Shaft of a 3000 rpm servo motor with a holding brake. Datum: the mounting face, z to the rear.

- Output end: 32 k6, z -60 to 0; key 10 x 8 x 45; M10 centre thread.
- Seal lip on 40 mm at z 3.3.
- Front bearing, 40 mm bore, z 11 to 29, in place before the shaft enters from the rear; a retaining ring goes in front of it, nominally 1.75 mm thick and chosen in steps of 0.05 mm to take up the play.
- Brake hub: bore 42 H7, z 43 to 66.5, key 12 x 8 x 20. Bearing, a spacer and this hub must stand against the shaft without play.
- Rotor core: bore 45 mm, z 69.5 to 170.5, key 14 x 9 x 90, fitted from the rear.
- Rear bearing: 30 mm bore, z 209 to 225, with a circlip.
- Encoder: taper 1:10, 14 mm at z 237, M5 screw.
- Loads: 1800 N radial at z -30; 31 N m.
- 6,000 a year.

Parts come on from both ends, so the shaft steps down both ways from a 52 mm collar, 3 mm wide. Brake hub, spacer and front bearing stack up against its front, and the rotor core stops at its back. The seats get smaller toward both ends, so most parts slide on loosely up to their own seat. Only the front bearing is pressed along the seal's track, which shares its 40 mm.

C45 bar is turned, and the seats and taper are ground between the tapped centres. The load asks little of it: at the undercut beside the output shoulder, 31.4 mm across, bending gives 1800 x 30 / 3040 mm³ = 18 MPa. A tougher alloy would be wasted. The seal's track should be hardened, because the lip would wear a groove in soft steel.

Core and brake hub are pressed on as well as keyed, so reversing torque cannot work the keys loose. Behind the core the shaft drops to a 37 mm neck, which leaves a shoulder for the rear bearing.

The model, in CadQuery:

```python
"""Shaft."""

from math import radians, tan
import cadquery as cq

LEAD_IN = 0.5
SHRINK_FIT = 0.06
KEY_FIT = 0.02  # keyways P9 in the shaft, under the key's width
K6 = 0.01  # middle of tolerance k6
R6 = 0.04  # middle of tolerance r6, under the brake hub's H7 bore
PITCH = {2.5: 0.45, 3: 0.5, 4: 0.7, 5: 0.8, 6: 1, 10: 1.5}
DRILL_POINT = 140
SINK_ANGLE = 60
STACK_AT = 75
LAMINATIONS = 180
LAMINATION_T = 0.5
STACK_L = LAMINATIONS * LAMINATION_T
STACK_MID_AT = STACK_AT + STACK_L / 2
END_D, END_L, END_THREAD, END_SINK_D = 32, 60, 22, 15
RELIEF_R, RELIEF_DEPTH, RELIEF_W, RELIEF_ANGLE = 0.8, 0.3, 2.5, 15  # DIN 509 E at the shoulder, for the grinding wheel and the hub's edge
JOURNAL_D = 40
HUB_SEAT_D, HUB_SEAT_AT = 42, 30
COLLAR_D, COLLAR_AT = 52, 66.5
CORE_SEAT_D, NECK_D, NECK_AT = 45, 37, 174
REAR_JOURNAL_D, STUB_D, STUB_AT = 30, 20, 231
TAPER_D, TAPER_AT, TAPER_L, TAPER, TAPER_THREAD, TAPER_SINK_D = 14, 237, 16, 0.1, 12, 7  # encoder taper 1:10
END_KEY = dict(w=10, h=8, length=45, depth=5, at=-33.5, d=END_D)  # for the coupling's key
HUB_KEY = dict(w=12, h=8, length=20, depth=5, at=55, d=HUB_SEAT_D)
CORE_KEY = dict(w=14, h=9, length=90, depth=5.5, at=STACK_MID_AT, d=CORE_SEAT_D)
FRONT_BEARING_AT = 11
REAR_BEARING, REAR_BEARING_AT = (REAR_JOURNAL_D, 62, 16, 40), 209  # 6206
FRONT_CLIP, REAR_CLIP, CLIP_PLAY = (37.5, 1.75, 45.5), (28.6, 1.5, 35), 0.1  # grooves to DIN 471
SPRING_AT = REAR_BEARING_AT + REAR_BEARING[2]
MAGNET_L = 22.3
MAGNET_ROWS = 4
MAGNET_PLAY = 0.1
CAGE_T = 1
MAGNET_PITCH = MAGNET_L + 2 * MAGNET_PLAY + CAGE_T
ROTOR_L = MAGNET_ROWS * MAGNET_PITCH - CAGE_T
ROTOR_AT = STACK_MID_AT - ROTOR_L / 2
END_PLATE_T = 4


def round_piece(points):
    """A round piece about z, from its half section through (radius, z)."""
    return cq.Workplane("XZ").polyline(points).close().revolve(360, (0, 0), (0, 1))


def point_length(d):
    return d / 2 / tan(radians(DRILL_POINT / 2))


def tap_drill(size):
    return size - PITCH[size]


def drill_depth(size, thread):
    """Depth to the drill's tip under a blind thread."""
    return thread + 2 * PITCH[size] + point_length(tap_drill(size))


def tapped_hole(size, thread, sink_d):
    """A countersunk hole down from z = 0, over its pilot hole and the drill's point."""
    pilot, tip = tap_drill(size), drill_depth(size, thread)
    sink = (sink_d - size) / 2 / tan(radians(SINK_ANGLE / 2))
    return round_piece([(0, 0), (sink_d / 2, 0), (size / 2, -sink), (size / 2, -thread), (pilot / 2, -thread),
                        (pilot / 2, point_length(pilot) - tip), (0, -tip)])


CORE_AT = ROTOR_AT - END_PLATE_T
SHAFT_END_AT = TAPER_AT + TAPER_L
CLIP_GROOVES = [(FRONT_CLIP[0], FRONT_BEARING_AT - FRONT_CLIP[1], FRONT_BEARING_AT + CLIP_PLAY),
                (REAR_CLIP[0], SPRING_AT, SPRING_AT + REAR_CLIP[1] + CLIP_PLAY)]


def end_relief():
    """The undercut, from the shaft end's seat to the shoulder."""
    seat, floor, slope = (END_D + K6) / 2, END_D / 2 - RELIEF_DEPTH, tan(radians(RELIEF_ANGLE))
    return [(seat, -RELIEF_W), (floor, (seat - floor) / slope - RELIEF_W), (floor, 0)]


def shaft_front():
    """The shaft's outside from its drive end to the collar."""
    end, journal, seat = (d / 2 for d in (END_D + K6, JOURNAL_D + K6, HUB_SEAT_D + R6))
    return [(end - 1, -END_L), (end, 1 - END_L), *end_relief(), (journal - 0.6, 0), (journal, 1.5), (journal, HUB_SEAT_AT),
            (seat, HUB_SEAT_AT + 2), (seat, COLLAR_AT), (COLLAR_D / 2 - LEAD_IN, COLLAR_AT), (COLLAR_D / 2, COLLAR_AT + LEAD_IN)]


def shaft_rear():
    """The shaft's outside from its encoder end to the collar."""
    journal, seat = (REAR_JOURNAL_D + K6) / 2, (CORE_SEAT_D + SHRINK_FIT) / 2
    tip = (TAPER_D - TAPER * TAPER_L) / 2
    return [(tip - LEAD_IN, SHAFT_END_AT), (tip + TAPER * LEAD_IN / 2, SHAFT_END_AT - LEAD_IN), (TAPER_D / 2, TAPER_AT),
            (STUB_D / 2 - LEAD_IN, TAPER_AT), (STUB_D / 2, TAPER_AT - LEAD_IN), (STUB_D / 2, STUB_AT),
            (journal - 1, STUB_AT), (journal, STUB_AT - 1), (journal, REAR_BEARING_AT), (NECK_D / 2, REAR_BEARING_AT),
            (NECK_D / 2, NECK_AT), (seat - 0.6, NECK_AT), (seat, NECK_AT - 2), (seat, CORE_AT),
            (COLLAR_D / 2 - LEAD_IN, CORE_AT), (COLLAR_D / 2, CORE_AT - LEAD_IN)]


def key_seat(key):
    """The floor of a keyway in the shaft; x runs along the shaft."""
    return cq.Plane(origin=(key["d"] / 2 - key["depth"], 0, key["at"]), xDir=(0, 0, 1), normal=(1, 0, 0))


shaft = round_piece([(0, -END_L), *shaft_front(), *shaft_rear()[::-1], (0, SHAFT_END_AT)])
relief_corner = cq.selectors.BoxSelector((-END_D / 2, -END_D / 2, -0.1), (END_D / 2, END_D / 2, 0.1), boundingbox=True)
shaft = shaft.edges(relief_corner).fillet(RELIEF_R)

for d, near, far in CLIP_GROOVES:
    shaft = shaft.cut(round_piece([(d / 2, near), (d, near), (d, far), (d / 2, far)]))

for key in (END_KEY, HUB_KEY, CORE_KEY):
    shaft = shaft.cut(cq.Workplane(key_seat(key)).slot2D(key["length"], key["w"] - KEY_FIT).extrude(key["h"]))

shaft = shaft.cut(tapped_hole(10, END_THREAD, END_SINK_D).rotate((0, 0, 0), (1, 0, 0), 180).translate((0, 0, -END_L)))
shaft = shaft.cut(tapped_hole(5, TAPER_THREAD, TAPER_SINK_D).translate((0, 0, SHAFT_END_AT)))

result = shaft
```
